Three nested compression springs stand on this cover, which closes the lower end of a balancer can and must come off for service. The tube is 254 mm outside and 222.5 mm inside. The springs measure 216/176, 168/136 and 128/104 mm outside and inside. At this end the middle one starts 6 mm higher than the outer and the inner one 12 mm higher. A 36 mm rod passes through the centre in a pressed bush, 44 mm outside and 38 mm long. Below, a wiper cap 104 mm across with a central recess of 57 mm must be held against the cover. The springs push with up to 19 kN. Even with the balancer off the robot they are held 44 mm short of their free length and push with about 3 kN. Two go into each robot, 80 a year.

Each spring needs a flat seat at its own height and a shoulder to keep it central. Turning gives all of them in one clamping, so I make the cover from S355 as a stepped disc. The shoulders are 174, 134 and 102 mm across, each 2 mm smaller than its spring's inside and 6 mm high.

The base is 20 mm thick. With the 18 mm of steps it gives exactly the 38 mm of bore that the bush needs, at 44 mm.

Six M8 screws on a 238 mm circle, the middle of the tube's wall, carry the springs' push at 19 / 6 = 3.2 kN each. Their heads are sunk 8 mm from below.

These screws alone don't let the cover off safely. They are 30 mm long and reach 30 - 12 = 18 mm into the tube, so they let go while the springs still have 44 - 18 = 26 mm to travel, and the cover is shot off. For service, the balancer must come off the robot, but it can't simply be pulled off its pins. Even with the arm upright, where the balancer is shortest, they hold it 8 mm longer than it is when free, and it pulls with over 3 kN. So the arm is set upright and blocked, and every second screw is changed, one at a time, for a threaded rod M8 x 120 with a nut, on a sleeve 13 mm outside and 12 mm long that fits the sunk hole. The screw nearest the turret isn't one of these three, as the turret's cheek leaves no room to put a threaded rod in there. Then the other three screws come out, and the three nuts are backed off evenly by 32 mm. After 8 + 22 = 30 mm the wiper cap rests on the eye at the pull rod's lower end, which now holds the springs, and the balancer, hung from a hoist, comes off its pins without force.

On the bench the nuts are tightened until the cover meets the tube again. This clears the eye, and it is unscrewed. Left on, it would stop the wiper cap after 22 mm and hold the springs still pressed by 44 - 22 = 22 mm, ready to throw the cover when the eye is taken off later. Last, the nuts are backed off evenly until the springs are slack. Whenever the nuts are turned, on the robot as on the bench, each threaded rod is held by two more nuts, locked together on its free end, or it could turn out of the tube with its nut. The cover is fitted the same way in reverse, and a warning label on the can must say so.

The wiper cap gets four M6 threads, 14 mm deep, on an 84 mm circle, which lies between its recess and its rim.

The part in CadQuery (millimetres):

```python
"""Can cover."""

import math
import cadquery as cq

PITCH = {6: 1}
TAP_DRILL = {6: 5}
CLEAR = {8: 9}

CAN_D = 254
CAN_WALL = 16
COVER_THICK = 20
# outer diameter, wire diameter, cover step start
COILS = {"Outer spring": (216, 20, 0), "Middle spring": (168, 16, 6), "Inner spring": (128, 12, 12)}
SPRING_STEPS = [(outer - 2 * wire - 2, step, step + 6) for outer, wire, step in COILS.values()]
COVER_BORE = 44
WIPER_CIRCLE = 84
edge = 0.5

# Cover plate with the spring steps, every outer corner chamfered
cover = (
    cq.Workplane("XY", origin=(0, 0, -COVER_THICK))
    .circle(CAN_D / 2)
    .extrude(COVER_THICK)
    .faces("<Z or >Z")
    .edges()
    .chamfer(edge)
)
for d, start, end in SPRING_STEPS:
    step = (
        cq.Workplane("XY", origin=(0, 0, start))
        .circle(d / 2)
        .extrude(end - start)
        .faces(">Z")
        .edges()
        .chamfer(edge)
    )
    cover = cover.union(step)

# Centre bore
cover = (
    cover.faces(">Z")
    .workplane(origin=(0, 0, 0))
    .hole(COVER_BORE)
    .edges("%CIRCLE")
    .edges(cq.selectors.RadiusNthSelector(0))
    .chamfer(edge)
)

# Counterbored screw holes into the can wall
cover = (
    cover.faces("<Z")
    .workplane(origin=(0, 0, 0))
    .polarArray((CAN_D - CAN_WALL) / 2, 0, 360, 6)
    .cboreHole(CLEAR[8], 14, 8)
)

# Blind M6 taps for the wiper
tap_d, tap_depth = 6, 14
core = TAP_DRILL[tap_d] / 2
deep = tap_depth + 3 * PITCH[tap_d]  # how deep the drill's full diameter goes
tap = (
    cq.Workplane("XZ")
    .polyline([
        (0, 0),
        (tap_d / 2, 0),
        (tap_d / 2, tap_depth),
        (core, tap_depth),
        (core, deep),
        (0, deep + core / math.tan(math.radians(59))),
    ])
    .close()
    .revolve(360, (0, 0, 0), (0, 1, 0))
    .val()
)
taps = (
    cq.Workplane("XY", origin=(0, 0, -COVER_THICK))
    .polarArray(WIPER_CIRCLE / 2, 0, 360, 4)
    .eachpoint(lambda loc: tap.moved(loc), useLocalCoordinates=True)
)

result = cover.cut(taps)
```
